The power plug of a motor has to stand on top of its housing and face the shaft end, with its leads turning down into the motor. We need the box that does this, sealed to IP65.

Datum: a point on the housing's flat top, z up, y rearward.

- Housing: four M3 threads, 6.2 mm deep, on a 31.75 mm square about the datum. A 16 mm lead hole at y = 3.5. An earth screw at y = −10, 5.3 mm high, with a lug whose barrel stands 8 mm high at x = 6.5, y = −8.
- Plug: axis along y, facing −y; flange 41.3 mm square, M3 screws on a 31.75 mm square, rear barrel 31.75 mm across and 7.1 mm long.
- Leads: 3 mm thick, bent no tighter than 14 mm.
- Room: up to z = 70.

All screws must be reachable with the motor complete. 1,500 a year.

The box is a bent passage with two flat faces. I cast it in A356 in a gravity die, parted down its middle, with one slide for the well from below and one for the mouth from the front. Both faces are then milled.

The foot is 41 mm square. A 28.6 mm well covers the lead hole and the earth screw and gives the leads room to bend. The plug's axis stands 34.5 mm up, so its flange ends nearly 14 mm above the housing, and the front foot screws can be reached under it. Flutes in the sides clear all four screws; the front two have sloping roofs for a ball-ended driver held at an angle.

The front face has a 32.5 mm seat, 7.5 mm deep, for the plug's barrel. Both faces have a recess for a 33 × 1.5 mm O-ring, inside the screws, so the screws need no seals. The box's roof is at 53.7 mm, and the face that seats the plug ends just above 55.

The part in FreeCAD (millimetres):

```python
"""Plug box."""

import math
import FreeCAD as App
import Part
from FreeCAD import Vector

STOCK = 1  # on the cut faces of the castings
FACE_CORD = 1.5
FACE_RECESS = 1.15
BOX_RING = 33
PITCH = {2.5: 0.45, 3: 0.5, 4: 0.7, 6: 1, 8: 1.25}
TAP_DRILL = {2.5: 2.05, 3: 2.5, 4: 3.3, 6: 5, 8: 6.8}
CLEARANCE = {2.5: 2.9, 3: 3.4, 4: 4.5, 6: 6.6}
DRILL_POINT = 140
BOX_BASE = 41
BOX_FOOT = 6.7
BOX_WIDTH = 40.4
BOX_BACK = 18
BOX_HIGH = 53.7
BOX_DRAFT, FOOT_DRAFT, BOX_EDGE = 1, 0.6, 4
BOX_FACE, BOX_FACE_THICK, BOX_PLUG_HEIGHT = -26.5, 6.5, 34.5
FLUTE_AT, FLUTE_RADIUS, FLUTE_TOP = (22, 20), 11.5, 30.5
BOX_WELL, BOX_MOUTH, BOX_ROOF = 28.6, 26, 3.5
POWER_FLANGE = 41.3
POWER_CORNER = 4.5
POWER_HOLES = 31.75
POWER_CUTOUT = 32.5
POWER_CUTOUT_DEPTH = 7.5
POWER_CUTOUT_WALL = 2


def on_square(pitch):
    return [(x * pitch / 2, y * pitch / 2) for x, y in ((1, 1), (-1, 1), (-1, -1), (1, -1))]


def slope(angle):
    return math.tan(math.radians(angle))


def drill_depth(size, thread):
    return thread + 3 * PITCH[size]


def drill_tip(diameter):
    return diameter / 2 / slope(DRILL_POINT / 2)


def tapped(size, thread):
    """A blind tapped hole, from z = 0 downward."""
    core, depth = TAP_DRILL[size], drill_depth(size, thread)
    down = Vector(0, 0, -1)
    hole = Part.makeCylinder(size / 2, thread, Vector(0, 0, 0), down)
    drill = Part.makeCylinder(core / 2, depth, Vector(0, 0, 0), down)
    tip = Part.makeCone(core / 2, 0, drill_tip(core), Vector(0, 0, -depth), down)
    return hole.multiFuse([drill, tip])


def face_recess(origin, inward):
    """The seat of an O-ring in a face: the faces close metal to metal."""
    return Part.makeCylinder(BOX_RING / 2 + FACE_CORD, FACE_RECESS, origin, inward)


BOX_THREAD = 6.2
BOX_FACE_HOLES = [(x, BOX_PLUG_HEIGHT + z) for x, z in on_square(POWER_HOLES)]


def across(profile, width, draft):
    """A side profile of square corners, counterclockwise in (y, z), drafted both ways from the parting plane x = 0."""
    inset = width / 2 * slope(draft)
    middle = [Vector(0, y, z) for y, z in profile]
    side = []
    for before, corner, after in zip(middle[-1:] + middle[:-1], middle, middle[1:] + middle[:1]):
        along = (corner - before).normalize() + (after - corner).normalize()
        side.append(corner + Vector(width / 2, 0, 0) + Vector(1, 0, 0).cross(along) * inset)
    wires = [Part.makePolygon(points + points[:1]) for points in (middle, side)]
    half = Part.makeLoft(wires, True, True)
    return half.fuse(half.mirror(Vector(0, 0, 0), Vector(1, 0, 0))).removeSplitter()


def side_edges(shape, width):
    """The edges round the two flat sides."""
    return [e for e in shape.Edges if abs(e.CenterOfMass.x) > width / 2 - 0.1]


def box_column():
    front, chin = BOX_FACE + BOX_FACE_THICK / 2, BOX_PLUG_HEIGHT - POWER_FLANGE / 2 + 2
    column = across([(0.3 - BOX_BASE / 2, 1), (BOX_BACK, 1), (BOX_BACK, BOX_HIGH), (front, BOX_HIGH), (front, chin), (0.3 - BOX_BASE / 2, chin)], BOX_WIDTH, BOX_DRAFT)
    column = column.makeFillet(BOX_EDGE, [e for e in side_edges(column, BOX_WIDTH) if e.CenterOfMass.z > BOX_HIGH - 1])
    back_flute = Part.makeCylinder(FLUTE_RADIUS, BOX_HIGH + 2, Vector(FLUTE_AT[0], FLUTE_AT[1], -1))
    for flute in (back_flute, front_flute()):
        column = column.cut(flute)
        column = column.cut(flute.mirror(Vector(0, 0, 0), Vector(1, 0, 0)))
    column = column.removeSplitter()
    return column.makeFillet(1.5, [e for e in column.Edges if e.CenterOfMass.z > BOX_HIGH - 1 and e.CenterOfMass.y > BOX_BACK - 0.5])


def front_flute():
    """Room for a front screw, under the plug's shoulder."""
    flute = Part.makeCylinder(FLUTE_RADIUS, BOX_HIGH, Vector(FLUTE_AT[0], -FLUTE_AT[1], 0))
    edge = BOX_WIDTH / 2
    corners = [(0, 0), (edge + 5, 0), (edge + 5, FLUTE_TOP + 5), (0, FLUTE_TOP - edge), (0, 0)]
    shoulder = Part.Face(Part.makePolygon([Vector(x, -BOX_BASE, z) for x, z in corners]))
    flute = flute.common(shoulder.extrude(Vector(0, 2 * BOX_BASE, 0)))
    # the wall round the plug's barrel
    barrel = Part.makeCylinder(POWER_CUTOUT / 2 + POWER_CUTOUT_WALL, BOX_FACE_THICK - BOX_FACE, Vector(0, BOX_FACE - BOX_FACE_THICK, BOX_PLUG_HEIGHT), Vector(0, 1, 0))
    return flute.cut(barrel)


def box_foot():
    half = BOX_BASE / 2
    foot = across([(-half, -STOCK), (half, -STOCK), (half, BOX_FOOT), (-half, BOX_FOOT)], BOX_BASE, FOOT_DRAFT)
    return foot.makeFillet(POWER_CORNER, [e for e in side_edges(foot, BOX_BASE) if abs(e.CenterOfMass.y) > half - 1])


def box_face():
    low, high = BOX_PLUG_HEIGHT - POWER_FLANGE / 2 - 0.2, BOX_PLUG_HEIGHT + POWER_FLANGE / 2 + 0.2
    front, back = BOX_FACE - STOCK, BOX_FACE + BOX_FACE_THICK + 0.3
    face = across([(front, low), (back, low), (back, high), (front, high)], POWER_FLANGE, BOX_DRAFT)
    return face.makeFillet(POWER_CORNER, [e for e in side_edges(face, POWER_FLANGE) if abs(e.CenterOfMass.z - BOX_PLUG_HEIGHT) > 15])


def box_well():
    top = BOX_HIGH - BOX_ROOF
    well = Part.makeCone(BOX_WELL / 2, BOX_WELL / 2 - 1.6, top + STOCK + 1, Vector(0, 0, -STOCK - 1))
    return well.makeFillet(2.5, [e for e in well.Edges if e.BoundBox.ZMin > top - 1])


def box_mouth():
    depth = STOCK + 1 - BOX_FACE
    return Part.makeCone(BOX_MOUTH / 2 - 0.9, BOX_MOUTH / 2, depth, Vector(0, 0, BOX_PLUG_HEIGHT), Vector(0, -1, 0))


def plug_box_solid():
    return box_column().multiFuse([box_foot(), box_face()]).removeSplitter()


box = plug_box_solid()
box = box.cut(box_well()).cut(box_mouth())
box = box.common(Part.makeBox(100, 100, 100, Vector(-50, BOX_FACE, 0)))

plug = Vector(0, BOX_FACE, BOX_PLUG_HEIGHT)
box = box.cut(face_recess(Vector(0, 0, 0), Vector(0, 0, 1)))
box = box.cut(face_recess(plug, Vector(0, 1, 0)))
box = box.cut(Part.makeCylinder(POWER_CUTOUT / 2, POWER_CUTOUT_DEPTH, plug, Vector(0, 1, 0)))
for x, y in on_square(POWER_HOLES):
    box = box.cut(Part.makeCylinder(CLEARANCE[3] / 2, BOX_FOOT, Vector(x, y, 0)))
for x, z in BOX_FACE_HOLES:
    hole = tapped(3, BOX_THREAD)
    hole.Placement = App.Placement(Vector(x, BOX_FACE, z), App.Rotation(Vector(1, 0, 0), 90))
    box = box.cut(hole)

result = box.removeSplitter()
Part.show(result)
```
